At the far end of a coolant-sensing rope, a resistor joins the two electrodes and must stay dry while the rope around it gets wet. From the cut end of the 2.8 mm outer braid, the inner yarn runs on for 1.5 mm, one electrode for 5 mm and the other for 15 mm. Both electrodes are stranded, and their ends are tinned solid so that they don't wick. The resistor lies between them in a 1.9 mm sleeve that spans 0.5 to 10.5 mm and sits 0.6 mm off the rope's axis, and its last solder joint covers 12 to 15 mm. The finished end may be 6.5 mm across and 40 mm stiff. It lies in water or glycol mix at up to 85 °C; 100,000 a year.

One end of this seal must close on yarn and the other on nothing at all. Lined polyolefin shrink tube does both: it shrinks over rope and resistor, then its open end is pinched shut while hot. A moulded cap would need a tool and a separate filling of adhesive.

The tube grips 9 mm of braid and squeezes it to 88% of its diameter, so that the melted lining soaks into the yarn. The lining also fills the room round the resistor and the joints, leaving no pocket for coolant.

Its shape follows the contents. A collar that widens from 3.7 to 4.2 mm leads to a pouch of up to 4.2 mm over the resistor, then to a flat pinch 5.7 mm wide. The pinch starts 2 mm past the longer electrode, so no copper is caught in it. Overall length is 29 mm. An immersion test must prove the seal.

The part in FreeCAD (millimetres):

```python
"""Tip seal. x runs from its mouth on the rope to the pinched end; the braid's cut end, from which the brief measures, is at x = 9."""

import FreeCAD as App
import Part
from FreeCAD import Vector

ROPE_D = 2.8
CORE_PITCH, CORE_D, COPPER_D = 1.3, 1.25, 0.48  # the rope's two yarn-covered electrodes, each 26 AWG of 7 strands
SEAL = 0.88  # a sealing tube squeezes its braid by 12%
UPPER, LOWER = 1, -1
TIP_COLLAR = [(0, 3.7, 3.7), (7, 3.8, 3.8), (10, 4.0, 4.2)]
TIP_POUCH = [(11, 3.6, 3.6), (19, 4.2, 4.0), (24.5, 3.8, 3.6)]
TIP_PINCH = [(26, 5.0, 1.8), (27.5, 5.7, 1.5), (29, 5.4, 1.3)]
BRAID_END, SEPARATOR_END, ELECTRODE_END = 9.0, 10.5, {LOWER: 14.0, UPPER: 24.0}
RESISTOR_D, RESISTOR_L, RESISTOR_X, RESISTOR_Z = 1.6, 3.6, 15.4, -0.6  # axial, size 0204
LAP_L, LAP_Z = 3.0, 0.2  # each lead is cranked to the inner side of its electrode
JOINT_X, JOINT_L, JOINT_WALL = 9.5, 10.0, 0.15  # one sleeve covers the yarn's end, the near joint and the body

X_AXIS = Vector(1, 0, 0)


def core(side):
    return side * CORE_PITCH / 2


def cord(d, start, bend_start, bend_end, end):
    """A round cord through (x, z) points: straight between the first two and the last two, and curved between."""
    p1, p2, p3, p4 = [Vector(x, 0, z) for x, z in (start, bend_start, bend_end, end)]
    handle = X_AXIS * (p2.distanceToPoint(p3) / 3)
    bend = Part.BezierCurve()
    bend.setPoles([p2, p2 + handle, p3 - handle, p3])
    path = Part.Wire([
        Part.LineSegment(p1, p2).toShape(),
        bend.toShape(),
        Part.LineSegment(p3, p4).toShape(),
    ])
    profile = Part.Wire([Part.Circle(p1, X_AXIS, d / 2).toShape()])
    return path.makePipeShell([profile], True, False)


def rod(d, start, end, z=0.0):
    return Part.makeCylinder(d / 2, end - start, Vector(start, 0, z), X_AXIS)


def make_electrode_tip(side):
    return rod(COPPER_D, 0, ELECTRODE_END[side], core(side))


def make_end_resistor():
    """The near lead lies on the short lower electrode, the far one under the long upper electrode."""
    near, far = ELECTRODE_END[LOWER], ELECTRODE_END[UPPER]
    body = rod(RESISTOR_D, RESISTOR_X, RESISTOR_X + RESISTOR_L, RESISTOR_Z)
    body = body.makeFillet(0.4, [e for e in body.Edges if isinstance(e.Curve, Part.Circle)])
    near_lead = cord(
        COPPER_D,
        (near - LAP_L, -LAP_Z),
        (near, -LAP_Z),
        (RESISTOR_X - 0.1, RESISTOR_Z),
        (RESISTOR_X + 1, RESISTOR_Z),
    )
    far_lead = cord(
        COPPER_D,
        (RESISTOR_X + 2, RESISTOR_Z),
        (JOINT_X + JOINT_L + 0.1, RESISTOR_Z),
        (far - LAP_L, LAP_Z),
        (far, LAP_Z),
    )
    return body.fuse(near_lead).fuse(far_lead)


def resistor_wrap():
    return rod(RESISTOR_D + 2 * JOINT_WALL, JOINT_X, JOINT_X + JOINT_L, RESISTOR_Z)


def section(x, width, height):
    """An elliptical wire across x, started on its longer axis."""
    if height > width:
        major, minor = Vector(x, 0, height / 2), Vector(x, -width / 2, 0)
    else:
        major, minor = Vector(x, width / 2, 0), Vector(x, 0, height / 2)
    return Part.Wire([Part.Ellipse(major, minor, Vector(x, 0, 0)).toShape()])


lofts = []
for rows in (TIP_COLLAR, [TIP_COLLAR[-1], TIP_POUCH[0]], TIP_POUCH, [TIP_POUCH[-1], TIP_PINCH[0]], TIP_PINCH):
    sections = [section(x, width, height) for x, width, height in rows]
    lofts.append(Part.makeLoft(sections, True, False, False, 8))
seal = lofts[0].multiFuse(lofts[1:])

seal = (
    seal.cut(rod(SEAL * ROPE_D, 0, BRAID_END))
    .cut(resistor_wrap())
    .cut(make_end_resistor())
    .cut(make_electrode_tip(UPPER))
)
for side in (UPPER, LOWER):
    seal = seal.cut(rod(CORE_D, BRAID_END, SEPARATOR_END, core(side)))

result = seal.removeSplitter()
Part.show(result)
```
